On a controller card, a sprung 1.2 mm wire needs something fixed to hook under. It runs level, square to the line between two plated 1.0 mm holes, 5.08 mm apart in a 1.57 mm board; from the midpoint of those holes on the board's top face, the wire's upper side is 6.7 mm up. It pulls upward with 8.5 N for years while the board is near 80 °C, so solder alone can't be trusted with the load. A small insulating block will be moulded round the part between the board and 2.5 mm height. No more than 2.67 mm may stick out behind the board, and 200,000 pieces are wanted a year.

Solder creeps under a steady pull when hot, so the load needs a mechanical hold behind the board. A U of wire gives that: its legs pass straight through the holes and are then clinched toward each other at 45°. The bends start 0.25 mm inside the board, so the legs bear on its back, and the tails stand out 1.45 mm.

Brass C260 forms easily and solders well once tinned over a nickel barrier. The wire is 0.8 mm, which leaves 0.1 mm all round in the holes for solder. Taken as a simple beam across the legs, the crown sees 8.5 × 5.08 / 4 = 11 Nmm, or about 215 MPa, which hard-drawn brass holds.

The crown is a half circle of 2.54 mm radius, running straight into the legs. Its underside is at 6.7 mm, where the sprung wire rests.

The part in CadQuery (millimetres):

```python
"""Anchor hoop. A U of wire. Its legs go through the board straight, and are clinched toward each other before they are soldered."""

from math import cos, radians, sin
import cadquery as cq

BOARD_T = 1.57
CHIP_H = 2.3
PAD_T = 0.2
SINK_BASE = 2
WIRE = 1.2
ARM_RISE = 1
HOOP_WIRE = 0.8
HOOP_W = 5.08
CLINCH_Z, CLINCH_R, CLINCH_ANGLE, CLINCH_L = 0.25 - BOARD_T, 0.8, 45, 1.2  # the legs bear on the board's back
SINK_Z = CHIP_H + PAD_T
CLIP_Z = SINK_Z + SINK_BASE + WIRE / 2
HOOP_Z = CLIP_Z + ARM_RISE + (WIRE + HOOP_WIRE - HOOP_W) / 2
HOOP_LEAD = radians(CLINCH_ANGLE) * CLINCH_R + CLINCH_L - CLINCH_Z
clinched = True

crown, y = HOOP_Z + HOOP_W / 2, HOOP_W / 2
path = (
    cq.Workplane("YZ")
    .moveTo(0, crown)
    .threePointArc((y * sin(radians(45)), HOOP_Z + y * cos(radians(45))), (y, HOOP_Z))
    .lineTo(y, CLINCH_Z if clinched else -HOOP_LEAD)
)
if clinched:
    end = (y - CLINCH_R * (1 - cos(radians(CLINCH_ANGLE))), CLINCH_Z - CLINCH_R * sin(radians(CLINCH_ANGLE)))
    path = path.tangentArcPoint(end, relative=False).polarLine(CLINCH_L, -90 - CLINCH_ANGLE)

hoop = (
    cq.Workplane("XZ", origin=(0, 0, crown))
    .circle(HOOP_WIRE / 2)
    .sweep(path)
    .mirror("XZ", union=True)
)

result = hoop
```
